Design the guard round one rotor of a small quadcopter. Datum: the arm's face and the rotor axis, heights toward the motor.

- The arm has a 5 mm hole on the axis, 2.5 mm deep, half of it free for you, and four 2.2 mm holes on a 9 mm circle at 45° to the arm.
- An M2 screw comes through the hole 45° clockwise from the inward arm direction, seen from the arm's side. It reaches 2.1 mm past the face and must hold the guard until the motor is fitted.
- The motor, 14 mm across, stands on your part with its base at 2.5 mm. M2 screws pass through the other three holes. Its shaft end needs room.
- Blades: 50.8 mm across, at 15.5 to 19.5 mm.
- Three 1.2 mm wires leave inward along the arm.
- The next rotor axis is 61.7 mm away; the deck above starts at 22 mm.

A 13 N bump on the rim must not reach the blades. 8,000 a year.

Eight thousand a year pays for a mould, and repeated knocks call for polycarbonate. The mould opens along the rotor axis, with 1 to 1.8° of draft on the walls.

Only the blades need a closed wall, so a band runs from 14.5 to 22 mm, with a 55.4 mm bore at its start: 2.3 mm of tip gap. The lip is 60 mm across and clears the next duct by 1.7 mm.

Three spokes join band and hub. Each has two ribs about 1.5 mm wide and 2.5 mm deep, which deepen into gussets at the ring. I estimate up to 2.2 mm of inward movement at 13 N, so the gap barely suffices and must be tested. A 4.6 mm slot in each spoke lets air and the wires through.

The 2.5 mm hub has a 4.9 mm pilot for the arm's hole and a recess for the shaft. One hole is tapped M2 after moulding; the other three are 2.2 mm.

The part in build123d (millimetres):

```python
"""Duct. The origin lies on the arm's face and the rotor axis; the brief's heights toward the motor run to -Z here."""

from math import isclose, radians, sin, sqrt, tan
from build123d import *

THREAD_D = 2
MOTOR_PCD, SHAFT_HOLE_D = 9, 5  # the 4 x M2 base of 1104 to 1106 motors
PILOT_H, PILOT_PLAY, PILOT_LEAD_IN = 1, 0.1, 0.3  # the pilot centres the duct in the arm's hole and stays within its half of the depth
DUCT_H, DUCT_WALL = 22, 1
DUCT_DRAFT, BORE_DRAFT = 1.8, 1.5  # outside and inside
HUB_R, HUB_BLEND_R, HUB_HOLE_D = 7.5, 1.5, 2.2
HUB_T, WEB_ROOT_T, WEB_END_T = 2.5, 2.1, 1.5
SHAFT_RECESS_DEPTH, PILOT_BORE_D = 1.5, 3.5  # room for the end of the motor's shaft and its clip
MARK_D, MARK_PCD, MARK_DEPTH = 2.8, 9.5, 0.1  # ejector marks
GATE_PAD_D, GATE_PAD_R = 1.8, 28.9  # a round pad in the mouth, in line with the spoke that lies along the arm
SPOKES, SPOKE_W, SPOKE_DRAFT = 3, 9.1, 1
KNEE_R, KNEE_BLEND_R = 10.5, 6
RING_R, RING_DEPTH, RING_EDGE_R = 28.5, 7.2, 0.8
FLARE_DEPTH, LIP_R, LIP_H, MOUTH_R = 19.6, 30, 1.1, 1.8
SPOKE_SLOT_FROM, SPOKE_SLOT_TO, SPOKE_SLOT_W = 7.8, 22.2, 4.6
SHOULDER_DEPTH, SHOULDER_W, SHOULDER_ROOT_R = 10.6, 21, 0.8
BAND_DEPTH, SHOULDER_FOOT_W, SHOULDER_R = 14.5, 24, 2
CHANNEL_W, CHANNEL_END_R, RIB_ROOT_R = 6.8, 0.5, 0.3
TAB_T = 1.2  # the wall between and beside two gussets
GUSSET_R, GUSSET_DEPTH = 21, 11.5
HUB_SCREW_ANGLE = 135  # from the arm's direction; this hole of the hub is tapped M2
ON_BASE = (Align.CENTER, Align.CENTER, Align.MIN)


def outline(corners):
    """A polygon whose corners are rounded, each with its own radius."""
    with BuildSketch(mode=Mode.PRIVATE) as sketch:
        with BuildLine():
            Polyline([(x, y) for x, y, _ in corners], close=True)
        make_face()
        for x, y, radius in corners:
            if radius:
                fillet(sketch.vertices().sort_by_distance((x, y, 0))[0], radius)
    return sketch.sketch


def motor_holes(first=45):
    return PolarLocations(MOTOR_PCD / 2, 4, start_angle=first)


def hub_holes():
    """The motor's holes in the duct, whose +X spoke points back along the arm; the first is the tapped one."""
    return motor_holes(HUB_SCREW_ANGLE + 180).local_locations


SPOKE_SLOPE = RING_DEPTH / (RING_R - KNEE_R)
SEAM = Plane.XZ.rotated((0, 0, 180))  # the duct's sections are drawn between two spokes


def ring_radius(depth):
    """The outside of the duct's wall, above the flare."""
    return RING_R + (depth - RING_DEPTH) * tan(radians(DUCT_DRAFT))


def bore_radius(depth):
    """The inside of that wall, which leaves 2.3 mm to the tips of the blades."""
    return RING_R - DUCT_WALL + (depth - RING_DEPTH) * tan(radians(BORE_DRAFT))


def spoke_point(r, under):
    """The point (r, z) that lies so far under the sloping back of a spoke."""
    return r, -(r - KNEE_R) * SPOKE_SLOPE - under * sqrt(1 + SPOKE_SLOPE**2)


def knee_point(under):
    """Where that sloping line meets the level one."""
    return KNEE_R - under * (sqrt(1 + SPOKE_SLOPE**2) - 1) / SPOKE_SLOPE, -under


def duct_inside():
    """The inner face of the duct's cup, from the axis over the ribs' edges and the gussets to the lip."""
    throat_depth = DUCT_H - MOUTH_R * (1 - sin(radians(BORE_DRAFT)))
    gusset_foot, throat = ((bore_radius(depth), -depth) for depth in (GUSSET_DEPTH, throat_depth))
    with BuildLine(mode=Mode.PRIVATE) as inside:
        FilletPolyline((0, -HUB_T), knee_point(HUB_T), spoke_point(GUSSET_R, HUB_T), gusset_foot, radius=KNEE_BLEND_R - HUB_T)
        wall = Line(gusset_foot, throat)
        JernArc(throat, wall % 1, MOUTH_R, 90 - BORE_DRAFT)
    return inside.line


def duct_channels():
    """The hollows under the spokes, which leave a rib along each edge."""
    hub_r = HUB_R - CHANNEL_END_R
    section = outline([(hub_r, -BAND_DEPTH, 0), (hub_r, -WEB_ROOT_T, CHANNEL_END_R), (*knee_point(WEB_ROOT_T), KNEE_BLEND_R),
                       (*spoke_point(RING_R - TAB_T, WEB_END_T), CHANNEL_END_R), (ring_radius(BAND_DEPTH) - TAB_T, -BAND_DEPTH, 0)])
    with BuildPart() as channels:
        with BuildSketch(Plane.XY.offset(-FLARE_DEPTH)):
            with PolarLocations(0, SPOKES):
                with Locations((CHANNEL_W / 2, 0)):
                    Rectangle(LIP_R, CHANNEL_W, align=(Align.MIN, Align.CENTER))
        extrude(amount=FLARE_DEPTH, taper=SPOKE_DRAFT)
        revolve(SEAM * section, axis=Axis.Z, mode=Mode.INTERSECT)
        sides = [face for face in channels.faces().filter_by(GeomType.PLANE) if abs(face.normal_at().Z) < 0.5]
        floor = channels.edges().group_by(Axis.Z)[0]
        fillet([edge for face in sides for edge in face.edges() if edge not in floor], RIB_ROOT_R)
    return channels.part


def duct_spokes():
    """What stays of the duct's cup: the hub, the spokes with their shoulders, and the band."""
    foot_y = SHOULDER_FOOT_W / 2
    half = [(SHOULDER_W / 2, -SHOULDER_DEPTH, SHOULDER_R), (foot_y, -BAND_DEPTH, SHOULDER_R),
            (foot_y + SHOULDER_R, -BAND_DEPTH, 0), (foot_y + SHOULDER_R, -FLARE_DEPTH, 0)]
    front = outline(half + [(-y, z, r) for y, z, r in reversed(half)])
    with BuildPart() as shoulder:
        extrude(Plane.YZ.offset(GUSSET_R) * front, amount=LIP_R - GUSSET_R, dir=(1, 0, 0))
    with BuildPart() as star:
        with BuildSketch(Plane.XY.offset(-FLARE_DEPTH)) as plan:
            draft = FLARE_DEPTH * tan(radians(SPOKE_DRAFT))
            Circle(HUB_R + draft)
            with PolarLocations(0, SPOKES):
                Rectangle(LIP_R + DUCT_WALL, SPOKE_W + 2 * draft, align=(Align.MIN, Align.CENTER))
            fillet(plan.vertices().sort_by_distance((0, 0, 0))[: 2 * SPOKES], HUB_BLEND_R)
        extrude(amount=DUCT_H, taper=SPOKE_DRAFT)
    with BuildPart() as kept:
        add(star.part)
        with PolarLocations(0, SPOKES):
            add(shoulder.part)
        on_shoulders = kept.edges().filter_by(lambda edge: isclose(edge.center().Z, -SHOULDER_DEPTH, abs_tol=0.01))
        fillet([edge for edge in on_shoulders if edge.is_interior], SHOULDER_ROOT_R)
        # the gussets run on past the shoulders, which are only a wall thick
        with BuildSketch(Plane.XY.offset(-BAND_DEPTH)):
            Circle(RING_R - TAB_T)
        extrude(amount=BAND_DEPTH, taper=-DUCT_DRAFT, mode=Mode.SUBTRACT)
        add(star.part)
        with BuildSketch(Plane.XY.offset(-BAND_DEPTH)):
            Circle(2 * LIP_R)
        extrude(amount=-DUCT_H)
    return kept.part


tapped_d = THREAD_D

inside, spokes, channels = duct_inside(), duct_spokes(), duct_channels()
tapped, *open_holes = hub_holes()
with BuildPart() as duct:
    with BuildSketch(SEAM) as section:
        with BuildLine():
            add(inside)
            Polyline((0, -HUB_T), (0, 0), (KNEE_R, 0), (RING_R, -RING_DEPTH))
            wall = Line((RING_R, -RING_DEPTH), (ring_radius(FLARE_DEPTH), -FLARE_DEPTH))
            flare = TangentArc(wall @ 1, (LIP_R, LIP_H - DUCT_H), tangent=wall % 1)
            Polyline(flare @ 1, (LIP_R, -DUCT_H), inside.vertices().sort_by(Axis.Y)[0])
        make_face()
        for corner, radius in (((KNEE_R, 0), KNEE_BLEND_R), ((RING_R, -RING_DEPTH), RING_EDGE_R)):
            fillet(section.vertices().sort_by_distance(corner)[0], radius)
    revolve(axis=Axis.Z)
    add(spokes, mode=Mode.INTERSECT)
    add(channels, mode=Mode.SUBTRACT)
    with Locations((GATE_PAD_R, 0, -DUCT_H)):
        Cylinder(GATE_PAD_D / 2, LIP_H, align=ON_BASE)
    # pilot, and the recess for the motor's shaft
    with BuildSketch():
        Circle((SHAFT_HOLE_D - PILOT_PLAY) / 2)
    extrude(amount=PILOT_H)
    chamfer(duct.edges().group_by(Axis.Z)[-1], PILOT_LEAD_IN)
    with Locations(Plane.XY.offset(-HUB_T).reverse()):
        CounterBoreHole(PILOT_BORE_D / 2, SHAFT_HOLE_D / 2, SHAFT_RECESS_DEPTH)
    # spoke slots and motor holes
    with BuildSketch():
        with PolarLocations((SPOKE_SLOT_FROM + SPOKE_SLOT_TO) / 2, SPOKES):
            SlotOverall(SPOKE_SLOT_TO - SPOKE_SLOT_FROM, SPOKE_SLOT_W)
        with Locations(tapped):
            Circle(tapped_d / 2)
        with Locations(open_holes):
            Circle(HUB_HOLE_D / 2)
    extrude(amount=-SHOULDER_DEPTH, mode=Mode.SUBTRACT)
    with Locations(tapped):
        Cone(tapped_d / 2, HUB_HOLE_D / 2, (HUB_HOLE_D - tapped_d) / 2, align=(Align.CENTER, Align.CENTER, Align.MAX), mode=Mode.SUBTRACT)
    with BuildSketch(Plane.XY.offset(-HUB_T)):
        with PolarLocations(MARK_PCD / 2, 4):
            Circle(MARK_D / 2)
    extrude(amount=MARK_DEPTH, mode=Mode.SUBTRACT)

result = duct.part
```
